Design the band that encloses the grinding wheel's edge. Seen from the axis, at least 180° must be covered. Heights are from the spindle's axis, distances forward from the head's nose.

- Wheel: 350 diameter, from 67 to 117. The spindle's end reaches 152.
- Guard's back plate: front face at 52; 400 wide, from 95 below to 190 above. A flat door closes the front.
- Dresser: a quill of 20 diameter comes down from above, on the wheel's centre line. It travels 28 each way from 92. The parts round it stay above 195.
- Sparks leave low on the left, into a hood outside the band that reaches 95 below.
- A splash flap outside the right wall is held by an M8 knob at 73 below and 70 forward. It turns in under the wall at 112 below, and slides up 25 as the wheel wears.

Hinges, hood and coolant clamp also hang on the band. Coolant everywhere; 60 machines a year, one each.

I fold the band from one strip of 4 mm S235, so there is no seam over the wheel. Two bends give the top and both sides, and the strip is welded to the back plate.

Outside it is 400 wide and 190 high above the axis, which leaves 21 beside a new wheel and 11 above it. It is 106 deep, so the door closes 6 in front of the spindle's end.

The right side goes down to 84 below the axis, 3 short of the raised flap's lip. The left one stops at 50, and the sparks pass under it into the hood. Seen from the axis, that covers 180 + 23 + 14 = 217°.

A slot 23 wide in the top lets the quill travel with 1.5 on each side. It is open at the rear edge, where the back plate closes it.

Four millimetres hold only three turns of an M8 thread, so the flap's knob gets a weld nut in a 10.5 hole.

The part in build123d (millimetres):

```python
"""Guard rim. The origin lies on the spindle's axis at the head's nose; x runs right, y up and z forward, so that UP here means forward and FRONT means down."""

from build123d import *

RIGHT = (1, 0, 0)
LEFT = (-1, 0, 0)
BACK = (0, 1, 0)
FRONT = (0, -1, 0)
UP = (0, 0, 1)
CUT = Mode.SUBTRACT
LOW = (Align.CENTER, Align.CENTER, Align.MIN)
WELD_NUT_HOLE = 10.5


def aim(at, way):
    return Plane(at, z_dir=way).location


SHEET = 2
WHEEL_WIDTH = 50
WHEEL_BACK = 67
WHEEL_MID = WHEEL_BACK + WHEEL_WIDTH / 2
GUARD_X = 200
GUARD_BOTTOM = -95
GUARD_TOP = 190
GUARD_BACK = 52
GUARD_FRONT = 158
GUARD_SHEET = 4
FLAP_KNOB = (GUARD_X + SHEET, -73, 70)
FLAP_NUT = aim((GUARD_X - GUARD_SHEET, *FLAP_KNOB[1:]), LEFT)
DRESS_STROKE = 28
DIAMOND_GUIDE = 20


def rounds(points, way, d, length, mode=Mode.ADD):
    with Locations(*[aim(p, way) for p in points]):
        Cylinder(d / 2, length, align=LOW, mode=mode)


def bore(d, z0, z1):
    rounds([(0, 0, z0)], UP, d, z1 - z0, CUT)


def outline(corners):
    """A sketch through corners (u, v) or (u, v, radius)."""
    with BuildSketch() as sketch:
        Polygon(*[c[:2] for c in corners], align=None)
        for u, v, radius in (c for c in corners if len(c) == 3 and c[2]):
            fillet(sketch.vertices().sort_by_distance((u, v, 0))[0], radius)
    return sketch.sketch


def prism(axis, corners, start, end, mode=Mode.ADD):
    """Extrudes a section along "X" (corners are y, z), "Y" (x, z) or "Z" (x, y)."""
    plane, way = {"X": (Plane.YZ, RIGHT), "Y": (Plane.XZ, BACK), "Z": (Plane.XY, UP)}[axis]
    section = Pos(Vector(way) * start) * plane.location * outline(corners)
    add(extrude(section, end - start, dir=way, mode=Mode.PRIVATE), mode=mode)


def folded(line, thickness):
    """The section of a sheet that lies to the left of a line; each bend has an inside radius of one thickness."""
    ways = [(Vector(b) - Vector(a)).normalized() for a, b in zip(line, line[1:])]
    near, far = [], []
    for point, before, after in zip(line, ways[:1] + ways, ways + ways[-1:]):
        shift = Vector(-before.Y - after.Y, before.X + after.X) * (thickness / (1 + before.dot(after)))
        turn = round(before.cross(after).Z, 6)
        radii = (0, 0) if not turn else (2 * thickness, thickness) if turn > 0 else (thickness, 2 * thickness)
        near.append((*point, radii[0]))
        far.append((point[0] + shift.X, point[1] + shift.Y, radii[1]))
    return near + far[::-1]


def slot_sketch(length, width):
    with BuildSketch() as sketch:
        SlotCenterToCenter(length, width)
    return sketch.sketch


def slot(a, b, way, width, depth, mode=CUT):
    """A round-ended slot between the centres a and b."""
    a, b = Vector(a), Vector(b)
    add(extrude(Plane((a + b) / 2, x_dir=b - a, z_dir=way) * slot_sketch((b - a).length, width), depth, mode=Mode.PRIVATE), mode=mode)


def pierce(places, own, d, depth):
    """Holes under fittings that stand at `places`, in a piece that stands at `own`."""
    with Locations(*[own.inverse() * place for place in places]):
        bore(d, -depth, 0)


with BuildPart() as rim:
    prism("Z", folded([(GUARD_X, GUARD_BOTTOM + 11), (GUARD_X, GUARD_TOP), (-GUARD_X, GUARD_TOP), (-GUARD_X, GUARD_BOTTOM + 45)], GUARD_SHEET), GUARD_BACK, GUARD_FRONT)
    slot((0, GUARD_TOP, GUARD_BACK), (0, GUARD_TOP, WHEEL_MID + DRESS_STROKE), FRONT, DIAMOND_GUIDE + 3, GUARD_SHEET)  # for the diamond's quill
    pierce([FLAP_NUT], Location(), WELD_NUT_HOLE, GUARD_SHEET)

result = rim.part
```
